Under the bed of a laser cutter, a flat-lying belt drives four lift screws. The middle of the belt needs a removable cover, which also catches offcuts and the spent beam.

Datum: the cover's middle on the cabinet floor; x right, y back, z up.

- Belt: z 43.5 to 52.5, within y ±167; it leaves rearward to its motor at x 0.
- End covers: 579 mm apart, 362 mm over their walls, tops at z 66.2. The surface should run on level.
- Floor: M4 nuts at x ±249, y ±190.
- Motor bracket: a tongue within x ±45, from y 147 back, top at z 65. The tensioner nuts on it must stay in reach. Its feet lie within x ±82, from y 190 back.
- Bed: comes down to z 93.
- Beam: 60 W through a 50.8 mm lens, focused at z 362.
- 400 a year.

This is a long hat section, folded from one laser-cut blank of 1.2 mm DC01 and powder-coated. Steel suits a surface that hot offcuts and the beam fall on. The beam lands 362 - 66 = 296 mm beyond its focus, where it is 296 / 50.8 = 5.8 times as wide as at the lens.

The deck's underside is at z 65, which leaves 12.5 mm over the belt and brings the top level with the end covers. At 578 mm long, it leaves 0.5 mm at each end.

A notch 94 mm wide, from y 145 back, goes through deck, rear wall and foot. It clears the bracket's tongue by 2 mm, lets the belt out to the motor, and leaves the tensioner nuts open to a spanner. The rear foot and the lowest 6 mm of the rear wall are cut away over 180 mm, clear of the bracket's feet.

The feet have four 5.5 mm holes. With M4 screws they give 1.5 mm of play for lining the three covers up.

CAD program (FreeCAD, mm):

```python
"""Belt guard."""

import FreeCAD as App
import Part
from FreeCAD import Vector

SHEET = 1.2
PLATE = 2
CLEAR = {3: 3.4, 4: 4.5, 5: 5.5, 6: 6.6, 8: 9}
BOTTOM = 450
FLOOR_TOP = BOTTOM + PLATE
FRAME_X = (95, 830)
SILL_SECTION = (40, 20)
BED_Y = 255
LIFT_MOTOR_Z = 517
TENSIONER_SPAN = 60
TENSIONER_Y = 419
GUARD_DEPTH, GUARD_FOOT, GUARD_END, GUARD_JOINT = 362, 18, 100, 0.5  # covers of the lift belt


def pair(span, mid=0):
    return [mid - span / 2, mid + span / 2]


def grid(us, vs):
    return [(u, v) for u in us for v in vs]


def outline(points, x):
    """A polygon in y, z at station x; a third number rounds that square corner."""
    corners = [Vector(x, p[0], p[1]) for p in points]
    bends = []
    for i, corner in enumerate(corners):
        if len(points[i]) < 3:
            bends.append((corner, None, corner))
            continue
        radius = points[i][2]
        back = (corners[i - 1] - corner).normalize()
        ahead = (corners[(i + 1) % len(corners)] - corner).normalize()
        middle = corner + (back + ahead) * (radius * (1 - 0.5 ** 0.5))
        bends.append((corner + back * radius, middle, corner + ahead * radius))
    edges = []
    for (start, middle, end), following in zip(bends, [*bends[1:], bends[0]]):
        if middle is not None:
            edges.append(Part.Arc(start, middle, end).toShape())
        edges.append(Part.LineSegment(end, following[0]).toShape())
    return Part.Face(Part.Wire(edges))


def block(xs, ys, zs):
    return Part.makeBox(xs[1] - xs[0], ys[1] - ys[0], zs[1] - zs[0], Vector(xs[0], ys[0], zs[0]))


GUARD_SIDE = SILL_SECTION[0] / 2 + PLATE  # from a lift screw outward
GUARD_MIDDLE = FRAME_X[1] - FRAME_X[0] - 2 * (GUARD_END - GUARD_SIDE + GUARD_JOINT)
BELT_GUARD_SCREWS = grid(pair(GUARD_MIDDLE - 80), pair(GUARD_DEPTH + GUARD_FOOT))
GUARD_HEIGHT = LIFT_MOTOR_Z - FLOOR_TOP


def guard_deck(start, end, screws):
    """A length of the deck over the lift belt, which also catches the spent beam and the offcuts. Its feet stand on z = 0."""
    side, toe = GUARD_DEPTH / 2, GUARD_DEPTH / 2 + GUARD_FOOT
    wall, top = side - SHEET, GUARD_HEIGHT + SHEET
    inside, outside = SHEET, 2 * SHEET  # bend radii
    section = outline([
        (-toe, 0), (-wall, 0, outside), (-wall, GUARD_HEIGHT, inside),
        (wall, GUARD_HEIGHT, inside), (wall, 0, outside), (toe, 0),
        (toe, SHEET), (side, SHEET, inside), (side, top, outside),
        (-side, top, outside), (-side, SHEET, inside), (-toe, SHEET),
    ], start)
    deck = section.extrude(Vector(end - start, 0, 0))
    return deck.cut([Part.makeCylinder(CLEAR[5] / 2, SHEET, Vector(x, y, 0)) for x, y in screws])


rear = GUARD_DEPTH / 2 + GUARD_FOOT
part = guard_deck(*pair(GUARD_MIDDLE), BELT_GUARD_SCREWS)
part = part.cut(block(pair(TENSIONER_SPAN + 34), (TENSIONER_Y - BED_Y - 19, rear), (0, GUARD_HEIGHT + SHEET)))  # the tensioners' nuts stay in reach
part = part.cut(block(pair(180), (0, rear), (0, 6)))  # clear of the motor bracket's feet

result = part.removeSplitter()
Part.show(result)
```
